Air passes from a removable waste tank's lid down into a filter cartridge. This seal closes the joint between them. z is measured from the cartridge's top face, on the duct's axis.

- Cartridge: a through hole Ø35, 8.5 long, open behind, with free room down to z −22. The seal stays in it.
- Tank lid: a flat pad Ø46 with a Ø25.6 air hole. It comes straight down and stops at z 5.6.
- The lid is lifted off every day and must not pull on the seal or the cartridge.
- Flow is 18 L/s of damp, smelly air under suction of up to 8 kPa.
- The pad's height may vary by some tenths of a millimetre.
- 2,000 a year for new units.

A plug-in seal would grip the lid each time it is lifted, so this one only touches the pad's flat face. Its flared lip stands 7.9 mm high when free. The pad stops at 5.6 mm and presses it down by 2.3 mm, which swallows the height error with little force. The suction inside then draws the lip tight.

The lip is 40 mm across when free. Spread, it reaches about 43 mm and still lies within the 46 mm pad. It is only about 0.7 mm thick, so it bends easily.

Below, a 2 mm flange sits on the cartridge and a body of 35.4 mm presses in the 35 mm hole. A barb of 36.8 mm snaps out behind it. The bore is 30.6 mm, wider than the lid's hole, so it adds no throttle.

Silicone stays soft and stands the damp air. It is pressed and cured, with a split ring forming the groove under the lip, so no flash lies on the sealing side.

CAD program (FreeCAD, mm):

```python
"""Face seal. The waste lid's tongue only rests on its flared lip, so lifting the tank pulls on nothing; suction draws the lip tight. The lip is drawn free; the tongue spreads it."""

import FreeCAD as App
import Part
from FreeCAD import Vector

WALL = 2.5  # inner mouldings
TANK_Z = 30
TANK_H = 310
GASKET_GAP = 3.1
COVER_Z = TANK_Z + TANK_H + GASKET_GAP  # underside of the waste lid
SPIGOT_D = 30
SEAT_D = 35
SEAT_L = 8.5
SEAL_FLANGE = 2
LIP_D = 40
LIP_T = 0.7
LIP_EDGE = 0.3
LIP_PRESS = 2.3
TRAY_Z = 210
FILTER_H = 125


def turned(*corners):
    """A section of (radius, z) corners, revolved about z."""
    points = [Vector(r, 0, z) for r, z in corners]
    section = Part.Face(Part.makePolygon(points + points[:1]))
    return section.revolve(Vector(0, 0, 0), Vector(0, 0, 1), 360)


def seal_seat():
    """The corners of the flange and the barb that hold a seal in an air joint's seat."""
    outer, barb = SEAT_D / 2 + 0.2, -SEAT_L - 0.2
    return [(outer + 2, SEAL_FLANGE), (outer + 2, 0), (outer, 0), (outer, barb), (outer + 0.7, barb), (outer - 0.6, barb - 2.3), (SPIGOT_D / 2 + 0.3, barb - 2.3)]


clear, top = SPIGOT_D / 2 + 0.3, COVER_Z - TRAY_Z - FILTER_H - WALL + LIP_PRESS
seal = turned((clear, SEAL_FLANGE + 1), (LIP_D / 2 - LIP_T, top), (LIP_D / 2, top), (LIP_D / 2, top - LIP_EDGE),
              (clear + 1.3 * LIP_T, SEAL_FLANGE + 0.9), (clear + 1.3 * LIP_T, SEAL_FLANGE), *seal_seat())

result = seal
Part.show(result)
```
